Under the round deck in a robot's head hang four presence radars that switch off its UV lamps, and each needs a bracket that makes it look outward and 30° down. The radar is a 20 g box, 64 by 30 by 16 mm, with two 4.5 mm holes 52 mm apart; the deck offers two M4 threads 40 mm apart, on a line that passes 141 mm from the head's axis. A conical cover lies about 60 mm below the deck at 120 mm from the axis and rises outward at 34°. The aim must not shift as the head rises and stops, and 1,200 brackets a year are needed.

A wrong angle leaves a blind sector, so the angle is folded into the part and nothing is adjustable. The bracket is 3 mm galvanised steel, laser cut and bent once.

Its foot is 28 mm long and points outward, with two 4.5 mm holes 21 mm from the corner. The wall, 42 mm long, runs down and inward, 30° off vertical. The radar sits on its outer side and so looks 30° down. Because foot and wall open to 120°, the radar stays clear of the foot's screws, and a key reaches them straight from below.

At 64 mm wide, the bracket matches the radar. Two M4 threads, 52 mm apart and 30 mm down the wall, hold it; 3 mm of steel gives them four turns, enough for 20 g, so no loose nuts are needed.

The part in build123d (millimetres):

```python
"""Radar bracket, drawn upside down: z = 0 is the foot's face against the deck, and z points down.
The origin is the bend's sharp outer corner, at mid-width and 120 from the head's axis; x points outward."""

import math
from build123d import *

CLEAR = {3: 3.4, 4: 4.5, 5: 5.5, 6: 6.6, 8: 9}  # ISO 273, medium
BEND_R = {2: 2.5, 3: 4, 4: 6}
CLIFF_UP = 72
LOOKOUT_UP = 60
RADAR_TILT = 30
RADAR_DOWN = 30
RADAR_BRACKET, RADAR_FEET = (28, 42, 64, 3), [(21, 20), (21, -20)]
EAR = 12
BOXES = {"Wheel driver": (110, 60, 32), "Contactor": (90, 40, 55), "Safety relay": (110, 40, 75), "Main fuse": (84, 26, 25), "Cliff sensor": (40, 18, 14),
         "Computer": (180, 125, 48), "Router": (110, 60, 25), "Ballast": (132, 40, 28), "Plasma supply": (110, 50, 35), "Atomiser driver": (110, 55, 30),
         "Converter": (110, 60, 30), "Dosing pump": (84, 48, 62), "Blower": (110, 32, 76), "Loudspeaker": (84, 30, 50), "Air sensor": (74, 36, 24),
         "Presence radar": (64, 30, 16), "Head terminal": (104, 24, 14), "Level sensor": (44, 40, 14), "Charge diode": (84, 26, 20), "Branch fuse": (78, 30, 30),
         "Wheel fuse": (68, 26, 30), "Lamp relay": (100, 26, 50), "Obstacle sensor": (40, 18, 14)}
HIGH = (Align.CENTER, Align.CENTER, Align.MAX)
LEFT = (1, 0, 0)
RIGHT = (-1, 0, 0)
CUT = Mode.SUBTRACT


def polar(r, bearing):
    return r * math.sin(math.radians(bearing)), -r * math.cos(math.radians(bearing))


def facing(point, way, x=None):
    """A place whose z axis points the given way."""
    return Plane(origin=point, z_dir=way, x_dir=x or ((0, way[0], 0) if way[0] else LEFT)).location


def pair(x, y):
    return [(x, y), (-x, y)]


def corners(points):
    """The lines and arcs of a closed outline."""
    spots, bends = [Vector(p[0], p[1]) for p in points], []
    for k, here in enumerate(spots):
        if len(points[k]) < 3 or not points[k][2]:
            bends.append([here])
            continue
        back, on = (spots[k - 1] - here).normalized(), (spots[(k + 1) % len(spots)] - here).normalized()
        half, r = math.radians(back.get_angle(on)) / 2, points[k][2]
        bends.append([here + back * r / math.tan(half), here + (back + on).normalized() * (r / math.sin(half) - r), here + on * r / math.tan(half)])
    edges = []
    for bend, following in zip(bends, bends[1:] + bends[:1]):
        if len(bend) == 3:
            edges.append(Edge.make_three_point_arc(*bend))
        if (bend[-1] - following[0]).length > 1e-6:
            edges.append(Edge.make_line(bend[-1], following[0]))
    return edges


def outline(points):
    face = Face(Wire(corners(points)))
    return face if face.normal_at().Z > 0 else -face


def parallel(points, gap):
    """The open line that runs a gap to the left of the given one."""
    spots, result = [Vector(p[0], p[1]) for p in points], []
    ways = [(b - a).normalized() for a, b in zip(spots, spots[1:])]
    for point, spot, a, b in zip(points, spots, ways[:1] + ways, ways + ways[-1:]):
        shifted = spot + Vector(-(a + b).Y, (a + b).X) * gap / (1 + a.dot(b))
        result.append((shifted.X, shifted.Y, *(r - gap * math.copysign(1, a.cross(b).Z) for r in point[2:])))
    return result


def strip(points, thickness):
    """The section of a wall that lies to the left of a line."""
    return outline(list(points) + parallel(points, thickness)[::-1])


def drill(places, d, depth):
    """Holes in the part being built, from each place against its z."""
    with Locations(*places):
        Cylinder(d / 2, depth, align=HIGH, mode=CUT)


def bent(points, thickness, width):
    """A bent strip whose edge line lies in XZ."""
    with BuildPart() as sheet:
        with BuildSketch(Plane.XZ):
            add(strip(points, thickness))
        extrude(amount=width / 2, both=True)
    return sheet.part


def outer_bend(thickness):
    return BEND_R[thickness] + thickness


def ears(name):
    return pair((BOXES[name][0] - EAR) / 2, 0)


def on_wall(across, up, lean=0):
    """A place on the outer face of an angle bracket's wall, which leans so far over its foot."""
    return Rot(0, lean, 0) * facing((0, across, up), RIGHT)


def angle_line(size, lean=0):
    foot, height, _, thickness = size
    return [polar(height, 180 - lean), (0, 0, outer_bend(thickness)), (foot, 0)]


CLIFF_TAPS, RADAR_TAPS, LOOKOUT_TAPS = ([(x, up) for x, _ in ears(name)]
                                        for name, up in (("Cliff sensor", CLIFF_UP), ("Presence radar", RADAR_DOWN), ("Obstacle sensor", LOOKOUT_UP)))
size = RADAR_BRACKET
foot_holes = RADAR_FEET
foot_d = CLEAR[4]
wall_holes = RADAR_TAPS
wall_d = 4
lean = -RADAR_TILT

width, thickness = size[2:]
with BuildPart() as bracket:
    add(bent(angle_line(size, lean), thickness, width))
    drill([(*p, thickness) for p in foot_holes], foot_d, thickness)
    drill([on_wall(*p, lean) for p in wall_holes], wall_d, thickness)

result = bracket.part
```
